This is the chest of a toy robot that swallows coins. They drop in over its upper edge when the head above tips back.

Measured from the middle of the wall's lower edge:
- Below: a 2.5 mm floor board with a 12.2 x 2.7 mm slot at the centre. The table is 3.9 mm down, and the robot stands partly on this wall.
- Behind: two side walls at x = ±28.25, with 12 mm split tabs at height 28.5; a motor plate at x = 6.45, with a 10 mm split tab at height 42.5. All are 2.5 mm thick, their tabs 2.3 mm long. The splits take 2.3 mm screws with 5 mm heads.
- Above: the face board, 63 mm wide. Shut, its lower edge is an arc that sags 3.7 mm from corners at height 71.3.
- A cam turns outside the right wall: radius 14.2 mm, axis at height 50.5 and 11.3 mm behind this wall's inner face, inner side at x = 30.6.
- Arms swing past outside, their inner faces at x = -35.4 and 40.1.

20,000 a year, for dry rooms.

Three boards hook into this wall, a cam swings through its plane and the mouth closes on it. All of that is outline and slots, so it is laser-cut from 2.5 mm plywood, which suits tabs 2.3 mm long.

It is 63 mm wide, like the face. The upper edge runs from corners at 71 mm down to 67.3 mm in the middle, the face's own curve 0.3 mm lower, so the mouth shuts without touching.

At 31.5 mm from the middle, the right edge would stand 0.9 mm into the cam's path. A notch 2 mm deep and 20 mm long takes the edge back to 29.5 mm and leaves 1.1 mm beside the cam. The left edge has the same notch.

The slots are 0.2 mm over their tabs each way. The foot is a plain 12 mm tab, 3.9 mm long, that goes through the floor board to the table; it needs no split because no screw enters it.

The part in build123d (millimetres):

```python
"""Front wall, seen from the front. Heights (y) count from the table, so the wall's lower edge is at y = 3.9."""

from build123d import *

PLY = 2.5
SLOT_PLAY = 0.2
TAB_OUT = PLY - 0.2  # a tab ends below the face, so that the screw's head clamps the slotted board
LONG_TAB = 12
CAGE_TAB = 10
SPLIT_W, SPLIT_DEPTH = 1.6, 5  # the split that a screw bites into, and its depth behind the shoulder
CORNER_R, LEAD_IN = 1.5, 0.3
SCREW_HEAD_H = 1.4
BASE_Z = SCREW_HEAD_H  # it stands on the heads of the base's two screws and on the long tabs of front and back wall
WALL_Z = BASE_Z + PLY
BODY_W = 63
WALL_H = 71
OUTER_X = 29.5  # outer faces of the side boards
INNER_X, SIDE_X = OUTER_X - PLY, OUTER_X - PLY / 2
SEAM_Z = WALL_Z + WALL_H
FRONT_TAB_Z = BASE_Z + 31
MOUTH_SAG = 3.7
CAM_NOTCH_Z, CAM_NOTCH_H, CAM_NOTCH_SLANT = BASE_Z + 52.5, 20, 1.2  # lets the cam swing past the front wall
GEARBOX_T = 18.8
GEARBOX_RING_H = 0.5
MOTOR_X = INNER_X - GEARBOX_RING_H - GEARBOX_T / 2
CAGE_Z = BASE_Z + 45
MOTOR_PLATE_X = MOTOR_X - GEARBOX_T / 2 - PLY / 2
FROM_LEFT = (Align.MIN, Align.CENTER)


def tab(at, way, width, split=True, out=TAB_OUT):
    """A tab on the edge at `at`, pointing `way` degrees from x; a screw bites into its split."""
    with Locations(Location(at, way)):
        Rectangle(out - LEAD_IN, width, align=FROM_LEFT)
        with Locations((out - LEAD_IN, 0)):  # lead-in
            Polygon((0, -width / 2), (LEAD_IN, LEAD_IN - width / 2), (LEAD_IN, width / 2 - LEAD_IN), (0, width / 2), align=None)
        if split:
            with Locations((-SPLIT_DEPTH, 0)):
                Rectangle(SPLIT_DEPTH + out, SPLIT_W, align=FROM_LEFT, mode=Mode.SUBTRACT)


def foot():
    """The tab of front or back wall that goes through the base and down to the floor."""
    tab((0, WALL_Z), -90, LONG_TAB, split=False, out=WALL_Z)


def slots(places, width, upright=True):
    """Slots for tabs of that width."""
    with Locations(*places):
        Rectangle(width + SLOT_PLAY, PLY + SLOT_PLAY, rotation=90 * upright, mode=Mode.SUBTRACT)


def notch(at, way, width, depth, slant):
    """A notch with slanted ends in the edge at `at`, cut `way` degrees from x; width is that of its floor."""
    with Locations(Location(at, way)):
        Polygon((0, -width / 2 - slant), (depth, -width / 2), (depth, width / 2), (0, width / 2 + slant), align=None, mode=Mode.SUBTRACT)


def mouth_outline(corner_v, far_v):
    """Front wall and face: three straight edges, and the curve of the mouth between corners at corner_v."""
    half = BODY_W / 2
    with BuildSketch() as outline:
        with BuildLine():
            ThreePointArc((-half, corner_v), (0, corner_v - MOUTH_SAG), (half, corner_v))
            Polyline((half, corner_v), (half, far_v), (-half, far_v), (-half, corner_v))
        make_face()
        fillet(outline.vertices(), CORNER_R)
    return outline.sketch


with BuildPart() as wall:
    with BuildSketch():
        add(mouth_outline(SEAM_Z, WALL_Z))
        foot()
        for side, way in ((-1, 0), (1, 180)):
            notch((side * BODY_W / 2, CAM_NOTCH_Z), way, CAM_NOTCH_H, BODY_W / 2 - OUTER_X, CAM_NOTCH_SLANT)
        slots([(-SIDE_X, FRONT_TAB_Z), (SIDE_X, FRONT_TAB_Z)], LONG_TAB)
        slots([(MOTOR_PLATE_X, CAGE_Z)], CAGE_TAB)
    extrude(amount=PLY)

result = wall.part
```
